- Closes the rear opening of a robot's wrist, which is filled with grease and gets splashed with wash water (IP65).
- The opening: bore 130, 34 deep, in a flat face, round and 162 across, with a band 102 high that runs on past the round to both sides. Four M5 threads, 12 deep, on 146.
- The face lies 86 behind the wrist's tilt axis. When the wrist tilts, the fork's nearest wall stands 154 from that axis. Inside, gears turn up to 36 from it.
- It comes off for service, because the tool flange's screws are reached through the full 130 opening.
- Pressure of the warm grease: about 0.3 bar, or 400 N over the bore.
- It rides at the end of a long arm, so mass counts.
- 200 a year.

At 0.3 bar each of the four screws carries only 100 N, so sealing and weight set the shape. It is a turned disc of 6061, and weighs 390 g. With a solid spigot it would weigh 670 g, too much for the end of a long arm, so the spigot is hollowed from inside, 115 across and 10 deep. That takes off 280 g, of which grease may put back 90. It leaves 5 of wall under the O-ring's groove, and the 6 left in the middle sees under 6 MPa at 0.3 bar.

A spigot of 129.94, 10 long, enters the bore and carries an O-ring in a groove 4 wide, with its floor at 125.2. A 3 mm cord has 2.4 of room there, a squeeze of 20%. Sealing on the bore means that the seal doesn't depend on how hard the screws are pulled, and the outer face needs no gasket. The spigot's end is chamfered.

The flange is 160 across and 6 thick, with four 5.5 holes on 146. It ends 1 inside the face's round edge. With the M5 heads the cap reaches about 121 from the tilt axis, 33 short of the fork's wall. Inside it ends 76 behind the axis, 40 clear of the gears.

The flange lies flat on the face and the O-ring grips the bore, so a plain cap would give no hold to draw it out for service. The flange therefore has two M5 threads right through it, opposite each other on 146 and midway between the holes. Two of the cap's own M5 x 16 screws push it out by 10, which frees the O-ring.

The model, in build123d:

```python
"""Wrist cap. z = 0 lies on the wrist's rear face, 86 behind the tilt axis, and z points out of the wrist."""

import math
from collections import namedtuple
from build123d import *

Bolts = namedtuple("Bolts", "count pcd size start")
CLEAR = {3: 3.4, 4: 4.5, 5: 5.5, 6: 6.6, 8: 9, 10: 11, 12: 13.5, 16: 17.5, 20: 22}
BACK_HOLE = 130
CAP_BOLTS = Bolts(4, 146, 5, 45)
CAP_JACKS = Bolts(2, 146, 5, 0)  # threads in which two of the cap's own screws push it off
DOWN = (Align.CENTER, Align.CENTER, Align.MAX)
CUT = Mode.SUBTRACT


def polar(r, angle):
    return r * math.cos(math.radians(angle)), r * math.sin(math.radians(angle))


def ring(face, bolts):
    return [face.location * Pos(*polar(bolts.pcd / 2, bolts.start + 360 * k / bolts.count)) for k in range(bolts.count)]


def corners(points):
    """A closed outline as (start, middle or None, end) for each corner; a third number rounds it, or chamfers it if negative."""
    out = []
    for before, here, after in zip([points[-1], *points[:-1]], points, [*points[1:], points[0]]):
        at, size = Vector(*here[:2]), here[2] if len(here) > 2 else 0
        a, b = ((Vector(*p[:2]) - at).normalized() for p in (before, after))
        half = math.radians(a.get_angle(b)) / 2
        leg = size / math.tan(half) if size > 0 else -size
        middle = at + (a + b).normalized() * size * (1 / math.sin(half) - 1) if size > 0 else None
        out.append((at + a * leg, middle, at + b * leg))
    return out


def outline(points):
    """The face inside such an outline."""
    turns, edges = corners(points), []
    for (start, middle, end), (following, _, _) in zip(turns, [*turns[1:], turns[0]]):
        if (end - start).length > 1e-6:
            edges.append(Edge.make_line(start, end) if middle is None else Edge.make_three_point_arc(start, middle, end))
        if (following - end).length > 1e-6:
            edges.append(Edge.make_line(end, following))
    face = Face(Wire(edges))
    return face if face.normal_at().Z > 0 else -face


def turned(profile, at=Plane.XY, mode=Mode.ADD):
    """Revolves (radius, height) about the normal of a face."""
    revolve(Plane(at.origin, at.x_dir, -at.y_dir) * outline(profile), Axis(at.origin, at.z_dir), mode=mode)


def holes(places, d, depth, above=0):
    with Locations(*[p * Pos(0, 0, above) for p in places]):
        Cylinder(d / 2, depth + above, align=DOWN, mode=CUT)


def solid(outside):
    """The section of a turned piece without a bore."""
    return [(0, outside[0][1]), *outside, (0, outside[-1][1])]


CAP_THICK, CAP_GROOVE = 6, (BACK_HOLE - 4.8, -7, -3)
CAP_POCKET = (115, 10)  # hollows the spigot from inside: diameter, depth
WRIST_CAP = [(BACK_HOLE / 2 - 0.03, -10, -1), (BACK_HOLE / 2 - 0.03, 0), (80, 0), (80, CAP_THICK, -1)]

with BuildPart() as cap:
    turned(solid(WRIST_CAP))
    groove, low, high = CAP_GROOVE
    turned([(groove / 2, low), (BACK_HOLE / 2, low), (BACK_HOLE / 2, high), (groove / 2, high)], mode=CUT)
    holes([Pos(0, 0, 0)], *CAP_POCKET)
    holes(ring(Plane.XY.offset(CAP_THICK), CAP_BOLTS), CLEAR[5], CAP_THICK)
    holes(ring(Plane.XY.offset(CAP_THICK), CAP_JACKS), CAP_JACKS.size, CAP_THICK)

result = cap.part
```
